- Moving plug of a gas pressure regulator, tied to the diaphragm. It shuts the seat from below and opens 0.4 mm downward.
- Datum: the seat ring's underside. The ring is 3 mm thick with a 6 mm bore; its sealing cone slopes 30° from flat and is 6.8 mm across at the datum.
- Above the ring is a sleeve with a 6.5 mm bore and 3 mm side ports centred at +7.3 mm. The poppet is passed up through both.
- Below is an 11 mm well; the inlet bore crosses it from −7.9 mm down.
- Diaphragm: C-22 foil, 0.15 mm, with a 4.1 mm hole; underside at +15.5 mm. The joint must be gas tight.
- A backing plate with a 4.1 mm hole lies on the foil, its top at +19.15 mm, under an M4 lock nut 5 mm high, tightened to 1 N m.
- Greatest pull: 0.8 kN, from trapped outlet gas.
- Gas opening: 6.3 mm². No particles or vapour allowed.
- Quantity: 1,200 a year.

The foil is C-22 and the joint must not leak, so the poppet is C-22 too and the two are welded like to like. It is turned in two chuckings, stud first, then electropolished.

The 30° cone matches the seat. The head is 8.5 mm across in the 11 mm well, which leaves 38 mm² round it, well above the π × 5.83 × 0.4 × cos 30° = 6.3 mm² at the seat.

A 4 mm neck leaves room for gas inside the sleeve up past the side ports. It bears at most the nut's torque: 16 × 1,000 / (π × 4³) = 80 MPa in shear. The pull alone puts 800 N / 8.8 mm² = 91 MPa on the M4 thread.

Above the ports the neck widens to a 5.8 mm collar, the largest shoulder for the foil that still passes the 6 mm seat bore with 0.1 mm a side.

Two flats, 7 mm apart at the foot of the head, hold the poppet while the nut is tightened, which spares the weld.

The part in OpenSCAD (millimetres):

```openscad
// Poppet. Its cone meets the seat's underside at z = 0.

$fn = 96;
eps = 0.01;

LAND_Z = 43.5;
SEAT_Z = 29;
SEAT_BORE = 6;
SEAT_BAND = 0.4;
CONE_SLOPE = 30;
POPPET_D = 8.5;
POPPET_HEAD = 5.5;
POPPET_AF = 7;
POPPET_FLAT = 3;
POPPET_NECK = 4;
POPPET_COLLAR = 5.8;
STUD_D = 4;
STUD_L = 10;
STUD_CHAMFER = 0.5;
PEAK_H = 1;
POPPET_H = LAND_Z + PEAK_H - SEAT_Z;

// Where the poppet's cone has diameter d, above the seat's underside.
function on_cone(d) = [d, (SEAT_BORE / 2 + SEAT_BAND - d / 2) * tan(CONE_SLOPE)];

// Half section of a round piece, from [diameter, height] corners.
module half_section(corners) {
    polygon([for (c = corners) [c[0] / 2, c[1]]]);
}

module poppet() {
    difference() {
        rotate_extrude()
            half_section([
                [0, -POPPET_HEAD],
                [POPPET_D, -POPPET_HEAD],
                on_cone(POPPET_D),
                on_cone(POPPET_NECK),
                [POPPET_NECK, POPPET_H - 6],
                [POPPET_COLLAR, POPPET_H - 3],
                [POPPET_COLLAR, POPPET_H],
                [STUD_D, POPPET_H],
                [STUD_D, POPPET_H + STUD_L - STUD_CHAMFER],
                [STUD_D - 2 * STUD_CHAMFER, POPPET_H + STUD_L],
                [0, POPPET_H + STUD_L]
            ]);

        // flats hold it while its nut is tightened
        for (a = [90, 270])
            rotate([0, 0, a])
                translate([POPPET_AF / 2, -POPPET_D / 2, -POPPET_HEAD - eps])
                    cube([POPPET_D, POPPET_D, POPPET_FLAT + eps]);
    }
}

poppet();
```
